- Closes a cable box on a moving robot, and carries the fitting of a conduit that arches away from it.
- In the box are 400 V terminals on an earthed rail, which is screwed to its floor. A 400 V motor cable leaves through the conduit.
- Datum: centre of the box, z from its underside.
- The box's end walls stand at x ±123 and its long sides at y ±85. Its rim is at z 116.
- A soft gasket, 250 x 170 x 3, lies on the rim and should be squeezed to 2.
- M5 threads in the rim at (±95, ±69).
- The conduit elbow has an M32 thread, 14 long, and goes in at (60, -20). Its nut, 38 across flats and 5 thick, sits underneath.
- Dusty hall; the conduit tugs at every start and stop.
- Comes off for service without special tools. Quantity: 60 a year.

A flat plate would close the box, but its short edges would be limp and the gasket's ends would lie open to dust. So the lid is 2 mm DC01, laser-cut, with the two short edges folded down 14 mm. The flanges stiffen those edges and reach 10 mm below the rim. They stand 254 apart inside, which clears the gasket by 2 mm at each end.

The long edges stay flat and end flush with the gasket. With only two bends there are no corners to weld.

Four 5.5 mm holes take the M5 screws. The 32.5 mm hole lets the elbow's thread through, and its nut clamps the sheet from below, so no thread is cut in the lid. Powder coat finishes it.

Coated all over, and parted from the box by the gasket, a plain lid has no sure path to earth, and a chafed 400 V core could make it live. The screws can't be trusted with it, as they pull only against the soft gasket. So an M6 stud, 12 long, is welded to the lid's underside at (-60, -20) before coating, and its thread and foot are masked. It ends level with the flanges. A green-and-yellow lead, its core as thick as the motor cable's, runs from the stud to the rail's earth terminal, held by a toothed washer and a nut, with slack to lay the lid aside. The path from the lid to the earth terminal is measured before the box is switched on.

The part in CadQuery (millimetres):

```python
"""Junction box lid."""

import cadquery as cq

SOCKET_D = 32
SHEET_T, LID_LIP = 2, 14
TABLE_BOX = (250, 170, 120)
TABLE_ELBOW_AT = (60, -20)
EARTH_STUD_AT, EARTH_STUD_D, EARTH_STUD_L = (-60, -20), 6, 12  # M6, welded under the lid before it is coated; thread and foot are masked
SCREW_CLEAR = 5.5  # M5

x, y, h = TABLE_BOX
inner_x = x + 2 * SHEET_T
low = h - LID_LIP

# folded sheet, open at both ends
inside = (
    cq.Workplane("XY", origin=(0, 0, low))
    .box(inner_x, y, LID_LIP - SHEET_T, centered=(True, True, False))
    .edges("|Y and >Z")
    .fillet(SHEET_T)
)
piece = (
    cq.Workplane("XY", origin=(0, 0, low))
    .box(inner_x + 2 * SHEET_T, y, LID_LIP, centered=(True, True, False))
    .edges("|Y and >Z")
    .fillet(2 * SHEET_T)
    .cut(inside)
)

# lid screws and the cable elbow
piece = (
    piece.copyWorkplane(cq.Workplane("XY", origin=(0, 0, h)))
    .rarray(x - 60, y - 32, 2, 2)
    .hole(SCREW_CLEAR)
    .copyWorkplane(cq.Workplane("XY", origin=(0, 0, h)))
    .pushPoints([TABLE_ELBOW_AT])
    .hole(SOCKET_D + 0.5)
)

# the earth stud hangs from the underside
stud = (
    cq.Workplane("XY", origin=(*EARTH_STUD_AT, h - SHEET_T))
    .circle(EARTH_STUD_D / 2)
    .extrude(-EARTH_STUD_L)
)

result = piece.union(stud)
```
